- Stiffens the foot of a post that carries a tank clamp, against pushes from front or rear.
- The post is an 80 mm square steel tube, welded upright in the middle of a foot plate 120 mm wide, 230 mm long and 12 mm thick.
- From the post's front or rear face, 75 mm of foot remain. The foot's M10 screws stand 55 mm out from that face and 42 mm to each side of the middle; a hex key must reach them.
- A weld bead runs round the post's bottom edge.
- Load: a tank knocking the clamp, taken as 500 N at 964 mm above the foot.
- 240 a year, two to a post.

The knock puts 500 N × 0.964 m = 482 N m into the foot. The post itself hardly feels that, but the foot plate would have to bend between post and screws. An upright triangle on the middle line carries the force out past the screws.

I cut it from 12 mm S235, the same thickness as the foot, so both weld alike. It reaches 70 mm out, which leaves 5 mm of foot for the weld at its end, and 155 mm up the post. At 12 mm thick it clears the 16 mm screw heads by 42 − 8 − 6 = 28 mm, enough for the key.

The inner corner is cut off by 8 mm, so that it passes over the post's weld bead. The tips end blunt, 10 mm high at the foot and 6 mm wide at the top, because a sharp point would burn away in welding. Laser cutting and tumbling finish it.

The part in build123d (millimetres):

```python
"""Post gusset, drawn lying flat: x runs out from the post's face, y up from the top of the foot, and z through the thickness."""

import math
from build123d import *

Z = Vector(0, 0, 1)
CUT = Mode.SUBTRACT
PITCH = {3: 0.5, 4: 0.7, 5: 0.8, 6: 1, 8: 1.25, 10: 1.5, 12: 1.75, 16: 2}
LEAD_IN = 0.5
TAP_RUN_OUT = 3
DRILLED, REAM_STOCK, REAM_RUN_OUT = ("drill", "ream", "tap", "tap through"), 0.2, 1.5


def polar(r, degrees):
    return r * math.cos(math.radians(degrees)), r * math.sin(math.radians(degrees))


def tangents(circles):
    """For each circle of a counter-clockwise outline: where the outline meets it, the middle of its arc, and where it leaves. A negative radius is hollow."""
    normals = []
    for (x0, y0, r0), (x1, y1, r1) in zip(circles, circles[1:] + circles[:1]):
        normals.append(math.degrees(math.atan2(y1 - y0, x1 - x0) - math.acos((r0 - r1) / math.hypot(x1 - x0, y1 - y0))))
    arcs = []
    for k, (x, y, r) in enumerate(circles):
        turn = (normals[k] - normals[k - 1]) % 360 - (360 if r < 0 else 0)
        arcs.append([Vector(x, y) + Vector(*polar(r, normals[k - 1] + turn * share)) for share in (0, 0.5, 1)])
    return arcs


def round_circles(circles):
    """A sketch of arcs and their common tangents."""
    arcs = tangents(circles)
    return upward(Face(Wire([edge for before, arc in zip(arcs[-1:] + arcs, arcs) for edge in (Edge.make_line(before[2], arc[0]), Edge.make_three_point_arc(*arc))])))


def cornered(corners):
    """A sketch through corners (x, y) or (x, y, radius)."""
    sketch = Face(Wire.make_polygon([c[:2] for c in corners]))
    for x, y, r in (c for c in corners if len(c) == 3):
        sketch = sketch.fillet_2d(r, [min(sketch.vertices(), key=lambda v: math.hypot(v.X - x, v.Y - y))])
    return upward(sketch)


def upward(face):
    return face if face.normal_at().Z > 0 else -face


def removed(cut):
    """The solids that a feature takes away."""
    if cut.kind == "flat":
        return [cut.face * Solid.make_cylinder(1000, 20)]
    if cut.kind == "window":
        return [cut.face * Solid.extrude(round_circles(cut.circles), -Z * cut.depth)]
    r, floor = cut.d / 2, -cut.depth
    wall = [(r, 0), (r, -floor if cut.kind == "face" else floor)]
    if cut.kind == "tap":
        wall += [(r - PITCH[cut.d] / 2, floor), (r - PITCH[cut.d] / 2, floor - TAP_RUN_OUT * PITCH[cut.d])]
    if cut.kind == "ream":
        wall += [(r - REAM_STOCK / 2, floor), (r - REAM_STOCK / 2, floor - REAM_RUN_OUT)]
    if cut.kind == "seat":
        wall[:1] = [(r + LEAD_IN, 0), (r, -LEAD_IN)]
    tool = Solid.revolve(Face(Wire.make_polygon([(x, 0, z) for x, z in [(cut.boss / 2, 0), *wall, (cut.boss / 2, wall[-1][1])]])), 360, Axis.Z)
    return [cut.face * Pos(*point) * tool for point in cut.points]


def machine(cuts):
    """Faces and bores in turn, then all the small holes."""
    small = [cut for cut in cuts if cut.kind in DRILLED]
    for batch in [[cut] for cut in cuts if cut.kind not in DRILLED] + [small] * bool(small):
        add([solid for cut in batch for solid in removed(cut)], mode=CUT, clean=False)


def plate(sketch, t, cuts=(), windows=(), broken=0):
    """broken: the chamfer along the sketch's edges, on both faces."""
    with BuildPart() as piece:
        extrude(sketch, t)
        if broken:
            chamfer(piece.faces().filter_by(Plane.XY).edges(), broken)
        for window in windows:
            extrude(window, t, mode=CUT)
        machine(cuts)
    return piece.part


wide = 70
high = 155
t = 12

result = plate(cornered([(8, 0), (wide, 0), (wide, 10), (6, high), (0, high), (0, 8)]), t)
```
